- A quarter of the round cover over a van's roof cameras. Two like this and two mirrored ones close the ring.
- Datum: the pod's axis and the base plate's underside. Angles run from straight ahead toward the van's right; this piece spans 0 to 90°, or the opposite quarter when turned round.
- Base plate: R236, top at z = 10. A domed lid of R283 closes the cover at z = 200; its edge lands from R274 to R283, and its underside rises inside that.
- Panes, 3 thick, centred at z = 122: 196 x 112 at 0°, its outer face 262 from the axis, half on this piece; 58 x 116 at 60°, face at 279.
- An inner frame offers an M6 thread at 36°, z = 68, on a face 190 from the axis.
- Rain and sun; must seal.
- 40 a year.

Window seats face two ways and the screw a third, so a mould would need several slides, and a second mould for the mirrored quarter. Sintered PA12, painted, avoids both at 40 a year. A quarter also packs into a powder bed far better than a drum 566 across.

The wall is 4 mm, but 6 at the flats for the panes. A 3 mm rebate then leaves a 3 mm lip, 5.5 wide, for the pane's adhesive, and the pane lies flush. The wide pane bridges the joint to the next quarter. At the foot an inward flange, from R212 outward, lies on the base plate for its bond.

At the wide pane's flat the wall stands 256 to 262 from the axis, inside the lid's edge. Alone it would leave a slot up to 5.6 mm high and 79 long open to the rain. So a ledge 4 mm thick, flush with the rim, runs from that wall out to R283 and takes the lid's bond. Its underside is 17 mm above the pane's seat, so the pane still goes in from outside.

At 36° a faceted scoop shortens the 20 mm boss that runs in to the frame. A 12 mm bore sinks the screw's head until 10 mm is left under it, so M6 x 20 is enough. A second scoop lies toward 90°.

Nothing on the part seals the screw or the joints between quarters: the 7 mm hole under the screw's head leads into the pod, and the edges only butt. So an elastic sealant that stands rain and sun, an MS polymer, goes under the head and along those edges as the ring is closed. What squeezes out of the joints is smoothed over them on the outside.

The part in CadQuery (millimetres):

```python
"""Pod quarter right."""

import math
import cadquery as cq

BOND = 0.15
POD_R = 283
POD_BASE_R = 236
POD_HIGH = 200
POD_WALL = 4
POD_PLATE = 10
POD_FRONT, POD_SIDE, POD_EYE_Z, POD_PITCH = 262, 279, 122, 60  # the windows' faces from the axis, their height and spacing
WIDE_PANE, NARROW_PANE, PANE = (196, 112), (58, 116), 3
POD_CAMERA_R, POD_SCREW = 190, (36, 68)  # a screw in each of the four scoops beside the wide windows: its angle and height


def sin(degrees):
    return math.sin(math.radians(degrees))


def cos(degrees):
    return math.cos(math.radians(degrees))


def polar(r, a, z):
    return (r * sin(a), -r * cos(a), z)


def block(xs, ys, zs):
    """A box between two values on each axis."""
    size = [abs(b - a) for a, b in (xs, ys, zs)]
    return cq.Workplane("XY", origin=(min(xs), min(ys), min(zs))).box(*size, centered=False)


def beyond(point, normal):
    """All that lies past a plane, on the side its normal points to."""
    return cq.Workplane(cq.Plane(point, normal=normal)).rect(3000, 3000).extrude(2000)


def wedge(corners, grow):
    """A convex solid on six corners (two upright edges, then a ridge), each face moved out by grow."""
    corners = [cq.Vector(*p) for p in corners]
    centre = sum(corners, cq.Vector()) * (1 / len(corners))
    solid = block((-500, 500), (-500, 500), (-500, 500))
    # the outside, the two ends, the top and the bottom
    for i, j, k in ((0, 1, 2), (0, 1, 4), (2, 3, 5), (1, 3, 4), (3, 4, 5), (0, 2, 4), (2, 4, 5)):
        a, b, c = corners[i], corners[j], corners[k]
        normal = (b - a).cross(c - a).normalized()
        if normal.dot(a - centre) < 0:
            normal = normal * -1
        solid = solid.cut(beyond(a + normal * grow, normal))
    return solid


def pod_body(under):
    """A quarter of the pod's drum with its flats and faceted scoops, so far under its outside."""
    rim = POD_HIGH - 2 * BOND + under
    scoops = [[(112, -290, z) for z in (36, 198)] + [polar(300, 51, z) for z in (34, 196)] + [(x, y, 104) for x, y in ((112, -196), (128, -184))],
              [polar(310, a, z) for a in (69, 111) for z in (32, 198)] + [(222, y, 104) for y in (-12, 12)]]
    body = (
        cq.Workplane("XZ")
        .polyline([(0, POD_PLATE + under), (POD_BASE_R + 12 - under, POD_PLATE + under), (POD_R - under, 30 + under / 2), (POD_R - under, rim), (0, rim)])
        .close()
        .revolve(360, (0, 0, 0), (0, 1, 0))
    )
    for a, r in ((0, POD_FRONT), (POD_PITCH, POD_SIDE)):
        body = body.cut(beyond(polar(r - 1.5 * under, a, 0), polar(1, a, 0)))
    for corners in scoops:
        body = body.cut(wedge(corners, under))
    return body.intersect(block((-under, 300), (-300, under), (0, 300)))


def pod_face(angle, r, z=POD_EYE_Z):
    """An upright plane that looks out of the pod, at that angle from straight ahead."""
    return cq.Plane(polar(r, angle, z), (cos(angle), sin(angle), 0), polar(1, angle, 0))


def make_pod_quarter_left():
    outer, room = pod_body(0), pod_body(POD_WALL)  # the drum is printed in quarters
    seat = cq.Workplane(pod_face(POD_SCREW[0], POD_CAMERA_R, POD_SCREW[1]))
    rim = POD_HIGH - 2 * BOND
    part = outer.cut(room)
    # the ledge over the wide pane, which takes the lid's bond
    ledge = (
        cq.Workplane("XY", origin=(0, 0, rim - POD_WALL))
        .circle(POD_R)
        .extrude(POD_WALL)
        .intersect(block((0, 300), (-300, POD_WALL - POD_FRONT), (0, 300)))
    )
    part = part.union(ledge)
    part = part.cut(cq.Workplane("XY").circle(POD_BASE_R - 24).extrude(POD_PLATE + POD_WALL + 1))
    part = part.union(outer.intersect(seat.circle(10).extrude(100)))
    part = part.cut(seat.circle(3.5).extrude(100))
    part = part.cut(seat.workplane(offset=POD_PLATE).circle(6).extrude(100))  # sealed under the screw's head
    for angle, r, (wide, high) in ((0, POD_FRONT, WIDE_PANE), (POD_PITCH, POD_SIDE, NARROW_PANE)):
        for grow, deep in ((1, PANE), (-10, 12)):  # the pane's rebate, then the opening
            pane = cq.Sketch().rect(wide + grow, high + grow).vertices().fillet(8 + grow / 2)
            part = part.cut(cq.Workplane(pod_face(angle, r)).placeSketch(pane).extrude(-deep))
    return part


left = make_pod_quarter_left()

result = left.mirror("YZ")
```
